This bar lies along a bottom side edge of a 150 mm wooden toy cube, between front and rear walls 120 mm apart. It holds the floor's edge and the foot of a side wall. All heights are from the cube's underside, all distances from its side face.

- Floor: 4 mm plywood, underside at 5 mm, edge at 15.4 mm. It must be free to swell in damp rooms.
- Side wall: 6 mm thick, mid-plane at 9 mm, lower edge at 14.5 mm.
- Ends: one 3.5 x 40 wood screw each, at 9 mm and 9 mm, entering by 25.5 mm.
- End walls: corners rounded 5 mm.

Nothing may stand higher than 25 mm. With the lid off, a child can press on the floor; take 90 N along this edge. Two go in each cube, 40,000 a year in all.

The floor and the wall meet this bar at right angles, so it needs two grooves that don't run into each other. In an 18 mm square section they fit: the wall's groove is in the top, 6.2 mm wide and 3.5 mm deep, and the floor's is in the inner side, 4.5 mm high and 3 mm deep.

The wall is glued in, which also stops the bar turning on its two screws. The floor is left dry, with 0.5 mm of play. Below it remains a lip 5 mm thick. With 90 N spread along 120 mm at the full 3 mm reach, the lip sees about 0.5 MPa, which pine takes even across the grain.

Both grooves run the full length, so the bar is profiled as pine strip and sawn. The ends get 2.5 mm pilots, 28 mm deep. The outer edge is rounded 5 mm and the other corners 3 mm.

The model, in CadQuery:

```python
"""Lower rail. The origin is the bar's middle, 9 mm above the cube's underside and 9 mm in from its side face; z runs along the bar, y up."""

import cadquery as cq

CUBE = 150
END_T, END_R = 15, 5  # front and rear panels
RAIL, RAIL_R = 18, 3
RAIL_L = CUBE - 2 * END_T
FIT = 0.5
GLUE = 0.1
SIDE_T, SIDE_GROOVE = 6, 3.5  # the side panel is glued into this rail, so that it can't turn on its screws
FLOOR_T, FLOOR_Z, FLOOR_GROOVE = 4, 5, 3
PILOT_D = 2.5
PILOT_L = 28

# The outside of the cube lies toward -x; the side panel's groove opens upward, toward +y.
bar = (
    cq.Workplane("XY")
    .box(RAIL, RAIL, RAIL_L)
    .edges("|Z").edges("<X and <Y").fillet(END_R)
    .edges("|Z").edges(">X or >Y").fillet(RAIL_R)
)

side_groove = (
    cq.Workplane("XY")
    .center(0, RAIL / 2)
    .rect(SIDE_T + 2 * GLUE, 2 * SIDE_GROOVE)
    .extrude(RAIL_L / 2, both=True)
)

# groove for the floor
floor_groove = (
    cq.Workplane("XY")
    .center(RAIL / 2, FLOOR_Z + (FLOOR_T + FIT - RAIL) / 2)
    .rect(2 * FLOOR_GROOVE, FLOOR_T + FIT)
    .extrude(RAIL_L / 2, both=True)
)

bar = bar.cut(side_groove).cut(floor_groove)

for end in (">Z", "<Z"):
    bar = bar.faces(end).workplane(origin=(0, 0, 0)).hole(PILOT_D, PILOT_L)

result = bar
```
